To draw acid or base from a carboy, an operator in gloves screws this cap onto its 70 mm neck, which has a buttress thread of 6 mm pitch. Positions count from the cap's axis. In the middle sits a hose coupling with an R3/8 taper thread 9 mm long, which also carries the dip tube. A vent with an R1/8 thread goes in 22 mm to one side, and a gland for a level probe, M12 x 1.5, 22 mm to the other. The neck seals on a flat rubber ring, 72.4 mm outside, 56 mm inside and 2 mm thick, which must stay in the cap when it comes off. Carboy necks vary a little. The cap sees splashes and fumes of strong acids and bases, but hardly any pressure. 100 a year.

At 100 a year I turn the cap from PP rod, which stands up to the splashes and takes threads well. Flutes and ports are milled afterwards.

The roof is 9 mm thick, so that the coupling's thread engages over its full length; vent and gland get the same depth. The cap is 82 mm across and 34 mm high.

For the neck I cut a square groove, 4.15 mm wide and out to 71 mm, in a 66 mm bore. It needs no special form tool, accepts the buttress profile, and leaves 1 mm of play on the diameter for necks that vary. About two and a half turns engage below a 72 mm relief. The relief lets the threading tool run out, and it also holds the 72.4 mm sealing ring by a light press fit.

Twelve flutes, 25 mm long and 1.5 mm deep, give wet gloves a grip and leave at least 3.5 mm of wall.

The part in FreeCAD (millimetres):

```python
"""Carboy cap. For a 70 mm buttress neck; z = 0 is its top."""

from math import cos, radians, sin
import FreeCAD as App
import Part
from FreeCAD import Vector

PORT = 16.66
PORT_L = 9
FLUTE_D = 8
CAP_FLUTE_L = 25
G18 = 9.73


def round_bar(d, z0, z1, points=((0, 0),)):
    """Cylinders along z."""
    return [Part.makeCylinder(d / 2, z1 - z0, Vector(x, y, z0)) for x, y in points]


def profile(*points):
    """Half section of a round piece from (diameter, z) corners."""
    corners = [Vector(d / 2, 0, z) for d, z in points]
    return Part.Face(Part.makePolygon(corners + corners[:1]))


def ring_of(radius, count):
    return [(radius * cos(radians(360 * k / count)), radius * sin(radians(360 * k / count))) for k in range(count)]


CAP_D = 82
CAP_H = 34
CARBOY_NECK = 70
NECK_PITCH = 6
CAP_RELIEF = 10
CAP_VENT = (22, 0)
CAP_PROBE, PROBE_GLAND = (-CAP_VENT[0], 0), 12  # where a level probe goes in, and its thread
CAP_BORE, CAP_ROOT, CAP_GROOVE = 66, 71, 4.15  # a square groove takes the neck's buttress thread, with 1 of play on its diameter
CAP_FLUTES = ring_of(CAP_D / 2 + 2.5, 12)

helix = Part.Wire(Part.makeHelix(NECK_PITCH, NECK_PITCH, CAP_BORE / 2).Edges)
section = profile((CAP_BORE - 2, 0), (CAP_ROOT, 0), (CAP_ROOT, CAP_GROOVE), (CAP_BORE - 2, CAP_GROOVE))
turn = helix.makePipeShell([section.OuterWire], True, True)

cap = profile(
    (PORT, 0),
    (CAP_D - 4, 0),
    (CAP_D, -2),
    (CAP_D, -CAP_H),
    (CAP_BORE, -CAP_H),
    (CAP_BORE, -PORT_L - CAP_RELIEF),
    (CARBOY_NECK + 2, -PORT_L - CAP_RELIEF),
    (CARBOY_NECK + 2, -PORT_L),
    (PORT, -PORT_L),
).revolve(Vector(0, 0, 0), Vector(0, 0, 1), 360)
for k in range(-1, 3):
    cap = cap.cut(turn.translated(Vector(0, 0, k * NECK_PITCH - CAP_H + 1)))
cap = cap.cut(round_bar(G18, -PORT_L, 0, [CAP_VENT]))  # tapped
cap = cap.cut(round_bar(PROBE_GLAND, -PORT_L, 0, [CAP_PROBE]))  # tapped
cap = cap.cut(round_bar(FLUTE_D, -CAP_FLUTE_L, 0, CAP_FLUTES))

result = cap
Part.show(result)
```
